- Closes a small gearbox on the side away from the wheel and carries the far ends of its shafts.
- Datum: axle line; z = 0 on this piece's outer face, which lies flat on a steel bracket; the joint is at z = 9.4. The motor lies toward −x.
- Output shaft: 5.5 mm, passes right through; its gear is 18.8 mm across, with its face at z = 1.9.
- Steel pin: 2 mm, at x = −12, ends at z = 0.6. Its tip may stand 0.22 mm off line during assembly. The gear on it also ends at z = 1.9 and is up to 16.8 mm across.
- From the other half: pegs 1.5 × 2.5 mm at x = 8.2, y = ±8.2; 1.7 mm thread-cutting screws at x = −23.3, y = ±5.7, reaching 4.8 mm past the joint.
- M3 bolts at x = −20.8, y = ±8.8.
- Motor can 20.1 mm with flats 15.1 mm apart, front at x = −26.3, axis on the joint, 6.1 mm nose; its strap pulls at x = −29.8, through a 4.4 × 4.6 mm window.
- Bearing load up to 54 N.
- Yearly need: 20,000.

Only 1.9 mm separates the gears from the outer face, so both bearings have to be short. Low bosses stop at z = 1.8 and leave 0.1 mm of end play. The shaft bears on 1.5 mm below the chamfered mouth, at 54/(5.5 × 1.5) = 6.5 MPa, which comes only when someone leans on the car. Moulded ABS takes it.

The pin's seat begins at z = 0.5, so the outer face stays closed behind it. Its mouth has a 0.2 mm chamfer. With the seat's play and a chamfer on the pin, it catches a tip that stands 0.22 mm off.

The screw holes are 1.4 mm at the joint and 6.5 mm deep, so the 1.7 mm screws cut their thread and do not bottom. The peg holes have 0.14 mm of play. The floor is 1.3 mm thick and the side walls are 1.2 mm. A half-round neck with a hook outside takes the motor and its strap.

The model, in CadQuery:

```python
"""Gear cover."""

import math
import cadquery as cq

DRAFT = 1  # bearing bosses
RIB_DRAFT = 0.6  # walls and bores
INSIDE_R = 0.6  # inside corners, half a wall
CASE_W, CASE_T, CASE_NOSE, CASE_BACK, CASE_R = 22.5, 18.8, 11.3, -26.3, 5
CASE_WALL, CASE_FLOOR, MOTOR_WALL, BOSS_BLEND = 1.2, 1.3, 2.2, 0.8
SPLIT = CASE_T / 2
NECK_END, NECK_R, NECK_FLAT = -37.3, 11.2, 8.7
HOOK_X, HOOK_L, HOOK_W, HOOK_H = -29.8, 4.4, 4, 1.5
MOUNT_X, MOUNT_SPAN, MOUNT_HOLE = -20.8, 17.6, 3.2  # TT gear motor pattern
MOUNT_HOLES = [(MOUNT_X, s * MOUNT_SPAN / 2) for s in (1, -1)]
CASE_SCREWS = [(-23.3, s * 5.7) for s in (1, -1)]
CASE_SCREW_D = 1.7
PEGS, PEG_D, PEG_H = [(8.2, s * 8.2) for s in (1, -1)], 1.5, 2.5
SHAFT_D = 5.5
RUN, LEAD_IN = 0.2, 0.3  # play of moulded bearings, and the chamfer at their mouths
MODULE = 0.5
SMALL_PINION, LARGE_WHEEL = (12, 0.3, 0.95, 1.35), (36, -0.3, 1.1, 1.2)  # long teeth stay in mesh when the bearings' play is taken up
PIN_X = -MODULE * (SMALL_PINION[0] + LARGE_WHEEL[0]) / 2
PIN_D, PIN_L, PIN_Z = 2, 17.8, 0.4  # DIN 5402 needle roller, trapped between the halves
PIN_PLAY = 0.06
PIN_LEAD_IN = 0.2
OUTPUT_Z = (14.4, 16.9)
END_PLAY = 0.1  # at each thrust face
MOTOR_D = 20.1
MOTOR_FLATS = 15.1
MOTOR_BOSS = 6.1


def slope(angle):
    return math.tan(math.radians(angle))


def taper_pin(d, height, angle=DRAFT):
    """A round boss or core pin, d across at its foot on z = 0; a negative height hangs down."""
    length = abs(height)
    way = cq.Vector(0, 0, math.copysign(1, height))
    pin = cq.Solid.makeCone(d / 2, d / 2 - length * slope(angle), length, cq.Vector(0, 0, 0), way)
    return cq.Workplane(obj=pin)


def lead_in(d, way, size=LEAD_IN):
    """The chamfer at the mouth of a bore d across; the mouth is on z = 0 and faces up (+1) or down (-1)."""
    return taper_pin(d + 2 * size, -way * (size + 0.2), 45)


def flatted(x, d, flats, length):
    """A round bar with two flats, along the motor's axis from x."""
    r, h = d / 2, flats / 2
    w = math.sqrt(r**2 - h**2)
    return (
        cq.Workplane("YZ", origin=(x, 0, SPLIT))
        .moveTo(-w, -h)
        .lineTo(w, -h)
        .threePointArc((r, 0), (w, h))
        .lineTo(-w, h)
        .threePointArc((-r, 0), (-w, -h))
        .close()
        .extrude(length)
    )


def case_outline(inset=0.0):
    return (
        cq.Sketch()
        .push([((CASE_NOSE + CASE_BACK) / 2, 0)])
        .rect(CASE_NOSE - CASE_BACK - 2 * inset, CASE_W - 2 * inset)
        .reset()
        .vertices(">X")
        .fillet(CASE_R - inset)
        .reset()
    )


def gear_room():
    """The hollow of a case half, between the bosses of screws and pegs."""
    room = (
        case_outline(CASE_WALL)
        .push([(CASE_BACK, 0)])
        .rect(2 * MOTOR_WALL, CASE_W, mode="s")
        .push(MOUNT_HOLES)
        .circle(MOUNT_HOLE / 2 + 1.1, mode="s")
        .push(CASE_SCREWS)
        .circle(2.5, mode="s")
        .push([(x - 0.5, 1.5 * y) for x, y in CASE_SCREWS])
        .rect(4, abs(CASE_SCREWS[0][1]), mode="s")
        .push(PEGS)
        .circle(PEG_D / 2 + 0.95, mode="s")
        .reset()
        .clean()
    )
    outline = room.faces().vals()[0].outerWire()
    # in and out again blends the bosses into the walls
    mouth = outline.offset2D(-BOSS_BLEND)[0].offset2D(BOSS_BLEND)[0]
    floor = mouth.offset2D(-(SPLIT - CASE_FLOOR) * slope(RIB_DRAFT))[0]
    hollow = cq.Solid.makeLoft(
        [mouth.translate(cq.Vector(0, 0, SPLIT)), floor.translate(cq.Vector(0, 0, CASE_FLOOR))], True
    )
    return cq.Workplane(obj=hollow).faces("<Z").edges().fillet(INSIDE_R)


def motor_cradle():
    """The hollow of the neck, which runs out past its end."""
    foot = SPLIT - MOTOR_FLATS / 2
    side = (
        cq.Workplane("XZ")
        .polyline([
            (NECK_END - 3, 0),
            (CASE_BACK - foot * slope(RIB_DRAFT), 0),
            (CASE_BACK + (CASE_T - foot) * slope(RIB_DRAFT), CASE_T),
            (NECK_END - 3, CASE_T),
        ])
        .close()
        .extrude(CASE_W, both=True)
    )
    return (
        flatted(NECK_END - 2, MOTOR_D + 0.1, MOTOR_FLATS + 0.1, CASE_BACK - NECK_END + 3)
        .intersect(side)
        .edges("not <X")
        .fillet(INSIDE_R)
    )


def case_half():
    """What both halves share. z = 0 is the outer face and z = SPLIT the joint."""
    side = (
        cq.Workplane("XZ")
        .polyline([
            (NECK_END, SPLIT),
            (NECK_END + SPLIT * slope(RIB_DRAFT), 0),
            (CASE_BACK + 2, 0),
            (CASE_BACK + 2, SPLIT),
        ])
        .close()
        .extrude(CASE_W, both=True)
    )
    neck = flatted(NECK_END - 1, 2 * NECK_R, 2 * NECK_FLAT, CASE_BACK - NECK_END + 1.8).intersect(side)
    flat = SPLIT - NECK_FLAT
    hook = (  # hook for the strap, with a ramp behind it
        cq.Workplane("XZ")
        .polyline([
            (HOOK_X - HOOK_L, flat),
            (HOOK_X - HOOK_L / 3, flat - HOOK_H),
            (HOOK_X, flat - HOOK_H),
            (HOOK_X, flat),
        ])
        .close()
        .extrude(HOOK_W / 2, both=True)
    )
    motor_boss = (  # centres the motor
        cq.Workplane("YZ", origin=(CASE_BACK, 0, SPLIT))
        .circle(MOTOR_BOSS / 2 + 0.05)
        .extrude(MOTOR_WALL + 0.5, both=True)
    )
    half = (
        cq.Workplane("XY", origin=(0, 0, SPLIT))
        .placeSketch(case_outline())
        .extrude(-SPLIT, taper=RIB_DRAFT)
        .faces("<Z")
        .edges("not <X")
        .fillet(0.6)
        .union(neck)
        .cut(motor_cradle())
        .cut(gear_room())
        .cut(motor_boss)
        .union(hook)
    )
    for x, y in MOUNT_HOLES:
        half = half.cut(taper_pin(MOUNT_HOLE + 0.1, SPLIT, RIB_DRAFT).translate((x, y, 0)))
    return half


boss = CASE_T - OUTPUT_Z[1] - END_PLAY
cover = (
    case_half()
    .union(taper_pin(8.2, boss - CASE_FLOOR).translate((0, 0, CASE_FLOOR)))
    .union(taper_pin(4.5, boss - CASE_FLOOR).translate((PIN_X, 0, CASE_FLOOR)))
)
boss_feet = [
    e
    for e in cover.edges("%CIRCLE").vals()
    if abs(e.Center().z - CASE_FLOOR) < 0.01 and abs(e.Center().y) < 0.01
]
cover = cover.newObject(boss_feet).fillet(INSIDE_R / 2)

pin_bore = (
    cq.Workplane("XY", origin=(PIN_X, 0, CASE_T - PIN_Z - PIN_L - END_PLAY))
    .circle((PIN_D + PIN_PLAY) / 2)
    .extrude(SPLIT)
)
cover = cover.cut(pin_bore).cut(taper_pin(SHAFT_D + RUN + 0.02, SPLIT, -RIB_DRAFT))
for x, y in CASE_SCREWS:
    cover = cover.cut(taper_pin(0.82 * CASE_SCREW_D, -6.5, RIB_DRAFT).translate((x, y, SPLIT)))
peg_holes = (
    cq.Workplane("XY", origin=(0, 0, SPLIT))
    .pushPoints(PEGS)
    .circle(PEG_D / 2 + 0.07)
    .extrude(-(PEG_H + 0.4))
)
cover = (
    cover.cut(peg_holes)
    .cut(lead_in(SHAFT_D + RUN, 1).translate((0, 0, boss)))
    .cut(lead_in(PIN_D + PIN_PLAY, 1, PIN_LEAD_IN).translate((PIN_X, 0, boss)))
)

result = cover
```
